- Fixed half of a hidden door hinge on a stainless steel switch box; two hinges, 150 mm apart.
- It is welded to a flat strip of 1 mm stainless sheet, 12 mm wide between two bends. The hinge axis runs along the strip's middle, 7.5 mm above it.
- The closed door's inner face lies 15 mm above the strip.
- The moving half is 19.4 mm long and turns on the hinge axis. The pin is a 3 × 24 mm spring pin, which must grip here and run free in the moving half.
- At 100° the door's edge comes to rest against this part, 4 mm to the outer side of the axis.
- The door weighs under 1 kg, centred about 75 mm from the axis.
- Wet, alkaline cleaning. 8,000 a year.

The moving half needs a bearing at each end, so this leaf is a small U: a base to weld down and two upright ears. It is stamped and folded from 2 mm 304 strip, which welds to the box and resists the cleaner.

The ears stand 20 mm apart inside, leaving 0.3 mm at each end of the moving half. Over the ears the leaf is 24 mm long, so the spring pin finishes flush. The two holes are 3 mm and drilled in line after folding, so that the pin grips in both.

The leaf is 8 mm wide. That fits the 12 mm flat and puts its outer side 4 mm from the axis, where the door stops. The ears end in a 4 mm radius round the pin, 3.5 mm short of the closed door. The weight is small: 10 N × 75 / 150 gives a pull of 5 N at each hinge.

The model, in CadQuery:

```python
"""Body leaf."""

import cadquery as cq

DEPTH = 110
SHEET = 1  # also the inside radius of its bends
BODY_D = 94
HINGE_PIN = 3
LEAF_T = 2
LEAF_W = 8
BODY_LEAF = 24
LEAF_RISE = (DEPTH - BODY_D - SHEET) / 2


def block(length, height, z, radius):
    """Block standing at z, its two lower edges across the leaf rounded."""
    return (
        cq.Workplane("XY", origin=(0, 0, z))
        .box(2 * LEAF_W, length, height, centered=(True, True, False))
        .edges("|X and <Z")
        .fillet(radius)
    )


length = BODY_LEAF
hole = HINGE_PIN

tip = LEAF_RISE + LEAF_W / 2
folded = block(length, tip, 0, 2 * LEAF_T).cut(
    block(length - 2 * LEAF_T, tip, LEAF_T, LEAF_T)
)
outline = (
    cq.Workplane("XZ")
    .slot2D(2 * tip, LEAF_W, 90)
    .moveTo(0, LEAF_RISE)
    .circle(hole / 2)
    .extrude(length, both=True)
)

result = folded.intersect(outline)
```
